- Ties a belt buckle to the stiff back of an exoskeleton's torso belt. There are two on each side of the wearer.
- The buckle takes 38 mm webbing round a bar, and is sewn on for good.
- From the bar the way runs 16 mm straight, then 55° round the waist at 70 mm radius, then along the flat side of a 3 mm plastic stiffener.
- The stiffener has four holes for 4 mm rivets, 24 × 18 mm apart; their middle lies 35 mm past the end of the curve. A doubling patch of webbing and a steel plate go on top.
- Load: an 80 kg wearer falls against the belt at 2.5 times the standing value, shared by four straps: about 490 N each.
- On each side's lower strap, a 25 mm strap from the shoulder is sewn on as well.
- Sweat, washing, daily use.
- 400 a year.

Webbing is the plain choice: it follows the waist, stands washing and fits the buckle. I cut 38 mm webbing, 2 mm thick, to about 181 mm, and sew and rivet it.

At the buckle, 9 mm goes round the bar and 30 mm turns back to be sewn down. That seam takes the pull and can't be undone by the wearer.

At the other end the strap lies 58 mm along the stiffener. The rivet pattern is in the middle of the last 46 mm, so there is webbing on every side of it. Four 4.2 mm holes share 490 N, about 120 N each, and two holes across leave 29.6 mm of the width. Holes in webbing tend to fray and stretch, which is why the end is clamped under the patch and plate as well.

The strap has no adjustment of its own; its length is fixed by the way from buckle to rivets.

CAD program (FreeCAD, mm):

```python
"""Side strap."""

import math

import FreeCAD as App
import Part
from FreeCAD import Vector

CUFF_RIVET = 4
TORSO = [(86, 90, 84), (101, 55, 70), (58, 35, 70)]  # outside of the belt, from the middle of the back round to the belly
WEB = 2
CROSS_WIDTH = 38
STRAP_LAP = 58
STRAP_PATCH = 46
STRAP_RIVET_SPAN = (24, 18)
SEWN_LOOP = 30
STRAP_RIVETS = [(x * STRAP_RIVET_SPAN[0] / 2, y * STRAP_RIVET_SPAN[1] / 2) for x in (1, -1) for y in (1, -1)]
PATCH_AT = STRAP_LAP - STRAP_PATCH / 2

RIVET_HOLE = CUFF_RIVET + 0.2
BUCKLE_AT = 30
BUCKLE_GAP = 24
TURN = WEB  # radius round a buckle's bar, away from the body

straight = TORSO[2][0] - BUCKLE_AT - BUCKLE_GAP / 2
angle, radius = TORSO[1][1:]
bend = math.radians(angle)
along = Vector(math.cos(bend), 0, math.sin(bend))  # the lap's direction beyond the bend
normal = Vector(-math.sin(bend), 0, math.cos(bend))


def on_bend(z, share=1.0):
    """The point this far through the bend, z above the strap's underside."""
    r = radius + WEB - z
    return Vector(straight + r * math.sin(bend * share), 0, radius + WEB - r * math.cos(bend * share))


def surface(z):
    """One side of the strap, from the end of its sewn loop to the end of its lap."""
    loop_end = Vector(SEWN_LOOP, 0, -2 * TURN - z)
    turn_end = Vector(0, 0, -2 * TURN - z)
    turn_middle = Vector(-TURN - z, 0, -TURN)
    turn_start = Vector(0, 0, z)
    lap_end = on_bend(z) + along * STRAP_LAP
    edges = [
        Part.LineSegment(loop_end, turn_end).toShape(),
        Part.Arc(turn_end, turn_middle, turn_start).toShape(),
        Part.LineSegment(turn_start, on_bend(z, 0)).toShape(),
        Part.Arc(on_bend(z, 0), on_bend(z, 0.5), on_bend(z)).toShape(),
        Part.LineSegment(on_bend(z), lap_end).toShape(),
    ]
    return edges, loop_end, lap_end


# From its loop on a buckle to the belt's side.
under, under_loop, under_lap = surface(0)
upper, upper_loop, upper_lap = surface(WEB)
profile = Part.Wire(
    under
    + [Part.LineSegment(under_lap, upper_lap).toShape()]
    + upper[::-1]
    + [Part.LineSegment(upper_loop, under_loop).toShape()]
)
profile.translate(Vector(0, -CROSS_WIDTH / 2, 0))
strap = Part.Face(profile).extrude(Vector(0, CROSS_WIDTH, 0))

# The only edges as short as the web is thick are those at the four corners.
strap = strap.makeFillet(2, [e for e in strap.Edges if abs(e.Length - WEB) < 1e-4])

holes = []
for x, y in STRAP_RIVETS:
    at = on_bend(0) + along * (PATCH_AT + x) + Vector(0, y, 0)
    holes.append(Part.makeCylinder(RIVET_HOLE / 2, WEB + 2, at - normal, normal))

result = strap.cut(holes)
Part.show(result)
```
